We need 2,000 discs a year for a DN50 butterfly valve. The disc turns through 90° on an upright stem and must shut off water at 16 bar from either side, which puts 3.4 kN on it. Open, it stays in the flow, so it should block little. The water is at -20 to 110 °C.

Measure from the point where the stem's axis crosses the pipe's. The rubber seat has a 52 mm bore with 5 mm of rubber behind it. At top and bottom, where the stem passes, it has flats 24.5 mm from the centre and 20 mm long along the pipe. The disc must press on these at every angle, because they keep water from the stem.

The stem is 12 mm in diameter and runs right through. A 5 mm pin, parallel to the pipe when the valve is shut and 8 mm above the centre, passes on up to 45 Nm.

Water comes from both sides, so the disc is the same on both faces, with the stem through its middle. It is investment cast in 304 stainless, which gives the thin web and the hub in one piece and stands up to the water. The rim and the bores are machined.

The rim is part of a ball of 26.8 mm radius and presses 0.8 mm into the seat. The hub's flat ends lie 25.3 mm from the centre, so they press 0.8 mm into the seat's flats at any angle.

The hub is 18 mm across, which leaves 3 mm of wall round the stem. The web is only 3.8 mm thick, to leave the waterway open, and thickens to 5 mm at the rim. Taken as a strip that sticks out 17.8 mm from the hub, it sees 1.6 × 17.8² / 2 / (3.8² / 6) = 105 MPa, about half the yield stress of cast 304.

The pin hole is 4.97 mm, a press fit.

The model, in CadQuery:

```python
"""Disc."""

import math
import cadquery as cq

TIGHT = 0.03
BORE_R = 26
SEAT_FLAT = 24.5
DISC_SQUEEZE, DISC_T, DISC_HUB = 0.8, 5, 18
STEM_D = 12
DISC_PIN_Z = 8
DISC_PIN_D = 5


def disc_casting():
    r = BORE_R + DISC_SQUEEZE
    face = [(0, DISC_T / 2 - 0.6), (BORE_R - 3, DISC_T / 2 - 0.6), (BORE_R - 2.4, DISC_T / 2), (r + 1, DISC_T / 2)]
    plate = (
        cq.Workplane("XY")
        .polyline(face + [(x, -y) for x, y in face[::-1]])
        .close()
        .revolve(360, (0, 0, 0), (0, 1, 0))
    )
    hub = cq.Workplane("XY").circle(DISC_HUB / 2).extrude(1.5 * r, both=True)
    top = SEAT_FLAT + DISC_SQUEEZE
    flat_r = math.sqrt(r**2 - top**2)
    ball = (  # the rim is part of a ball
        cq.Workplane("XZ")
        .moveTo(0, -top)
        .lineTo(flat_r, -top)
        .threePointArc((r, 0), (flat_r, top))
        .lineTo(0, top)
        .close()
        .revolve(360, (0, 0, 0), (0, 1, 0))
    )
    return plate.union(hub).intersect(ball)


stem_bore = cq.Workplane("XY").circle(STEM_D / 2).extrude(2 * SEAT_FLAT, both=True)
pin_hole = (
    cq.Workplane("XZ", origin=(0, 0, DISC_PIN_Z))
    .circle((DISC_PIN_D - TIGHT) / 2)
    .extrude(DISC_HUB, both=True)
)

result = disc_casting().cut(stem_bore).cut(pin_hole)
```
